- Last gear of a robot's wheel drive; it turns the wheel's axle.
- Axle: steel, 3.96 mm, knurled for 7.5 mm, ending 0.5 mm below a head that bears on the gear's outer face.
- Driving pinion: acetal, 14 teeth, module 0.6, 20°, shift +0.25, 5 mm wide, on 20.1 mm centres; ratio 3.79:1.
- On that pinion's shaft sits a wheel 32.7 mm across. It starts 0.7 mm inboard of this gear's inner tooth face and reaches to 3.75 mm from the axle's centre.
- A bush 7 mm across round the axle faces the gear, 10 mm inboard of the same tooth face; it should limit the axle's end play.
- Torque: 0.12 N m running, 0.55 N m at a stall, at about 82 rpm. Greased.

The neighbouring wheel leaves very little room beside the axle, and that sets the hub. At 7 mm across it passes the wheel's tips with about 0.26 mm to spare.

A 4 mm wide gear alone would grip the axle too briefly, so the bore of 3.90 mm runs 8 mm deep, through the gear and on into the hub. At a stall the knurl shears the plastic with 550 / (2π x 1.98² x 7.5) = 3 MPa, which is low. Past the grip the bore opens to 4.26 mm, and the rest of the hub is only a spacer that ends 0.2 mm from the bush.

There are 53 teeth with a shift of -0.25, moulded in acetal for its good fatigue life. The pinion is acetal too, and that pair wears and squeaks when it runs dry, so low friction here depends on the grease. A recess in the outer face leaves a 2 mm web, so the rim does not sink.

The model, in build123d:

```python
"""Axle gear."""

import math
from functools import cache
from build123d import *

def tan(degrees):
    return math.tan(math.radians(degrees))


def toward(point, length, angle):
    return point[0] + length * math.cos(math.radians(angle)), point[1] + length * math.sin(math.radians(angle))


SIDES = (-1, 1)  # left, right
DRAFT = 0.8
MODULE = 0.6
GEAR_TEETH = 53
SHIFT = 0.25
BACKLASH = 0.1
CASE_FLOOR = 2
GEAR_W = 4
GEAR_LEVELS = (2.6, 7.3, 12)
AXLE_D = 3.96
AXLE_GRIP = 8


def disc(d, x=0, y=0):
    return Face(Wire.make_circle(d / 2, Plane((x, y, 0))))


def poly(*points):
    """A polygon; a third number rounds that corner."""
    face = Face(Wire.make_polygon([(p[0], p[1]) for p in points]))
    for x, y, r in (p for p in points if len(p) > 2 and p[2]):
        face = face.fillet_2d(r, [face.vertices().sort_by_distance((x, y, 0))[0]])
    return face if face.normal_at().Z > 0 else -face


def teeth(count, module, shift=0.0):
    """A spur gear of 20 degrees, one tooth on +x."""
    pitch = module * count / 2
    base, tip, root = pitch * math.cos(math.radians(20)), pitch + module * (1 + shift), pitch - module * (1.25 - shift)
    start, edges = max(base, root), []

    def half(r):
        roll = math.acos(min(1, base / r))
        at_pitch = (math.pi / 2 + 2 * shift * tan(20) - BACKLASH / module) / count
        return math.degrees(at_pitch + tan(20) - math.radians(20) - math.tan(roll) + roll)

    for k in range(count):
        middle = 360 * k / count
        for side in SIDES:
            edges.append(Edge.make_three_point_arc(*[toward((0, 0), r, middle + side * half(r)) for r in (start, (start + tip) / 2, tip)]))
            if start > root:
                edges.append(Edge.make_line(*[toward((0, 0), r, middle + side * half(start)) for r in (root, start)]))
        edges.append(Edge.make_line(*[toward((0, 0), tip, middle + side * half(tip)) for side in SIDES]))
        edges.append(Edge.make_line(toward((0, 0), root, middle + half(start)), toward((0, 0), root, middle + 360 / count - half(start))))
    return Face(Wire(edges))


def prisms(z0, z1, *sketches, draft=DRAFT, on=Plane.XY):
    """Sketches at height z0, extruded to z1; their sides lean in on the way."""
    way, solids = Vector(0, 0, math.copysign(1, z1 - z0)), []
    for face in (face for sketch in sketches for face in sketch.faces()):
        solid = extrude(Pos(0, 0, z0) * face, amount=abs(z1 - z0), dir=way, mode=Mode.PRIVATE).solid()
        if draft:
            solid = solid.draft([f for f in solid.faces() if abs(f.normal_at().Z) < 0.01], Plane((0, 0, z0), z_dir=way), draft)
        solids.append(on * solid)
    return solids


def pad(z0, z1, *sketches, draft=DRAFT, on=Plane.XY):
    """A drafted extrusion from its root z0 to its tip z1."""
    add(prisms(z0, z1, *sketches, draft=draft, on=on))


def pocket(z0, z1, *sketches, draft=DRAFT, on=Plane.XY):
    """A drafted cut from its mouth z0 to its floor z1."""
    add(prisms(z0, z1, *sketches, draft=draft, on=on), mode=Mode.SUBTRACT)


def plate(z0, z1, *sketches, on=Plane.XY):
    pad(z0, z1, *sketches, draft=0, on=on)


def revolved(*profile):
    """A profile of (r, z) turned about z."""
    return revolve(Plane.XZ * poly(*profile), Axis.Z, mode=Mode.PRIVATE).solid()


def turn(*profile, at=((0, 0),), on=Plane.XY, mode=Mode.ADD):
    solid = revolved(*profile)
    add([on * Pos(x, y) * solid for x, y in at], mode=mode)


def bore(*profile, at=((0, 0),), on=Plane.XY):
    turn(*profile, at=at, on=on, mode=Mode.SUBTRACT)


def seat(mouth, floor, d, at=((0, 0),), on=Plane.XY, draft=0.0):
    """A round hole with a lead-in chamfer."""
    lead = math.copysign(0.3, floor - mouth)
    bore((0, mouth), (d / 2 + 0.3, mouth), (d / 2, mouth + lead), (d / 2 - abs(floor - mouth) * tan(draft), floor), (0, floor), at=at, on=on)


@cache
def make_axle_gear():
    heel = CASE_FLOOR + 0.2 - GEAR_LEVELS[2]
    with BuildPart() as gear:
        plate(0, GEAR_W, teeth(GEAR_TEETH, MODULE, -SHIFT))
        pocket(GEAR_W, 2, disc(26.5) - disc(7.6), draft=3)
        pad(0, heel, disc(7))
        seat(GEAR_W, GEAR_W - AXLE_GRIP, AXLE_D - 0.06)
        pocket(heel, GEAR_W - AXLE_GRIP, disc(AXLE_D + 0.3))
    return gear.part


result = make_axle_gear()
```
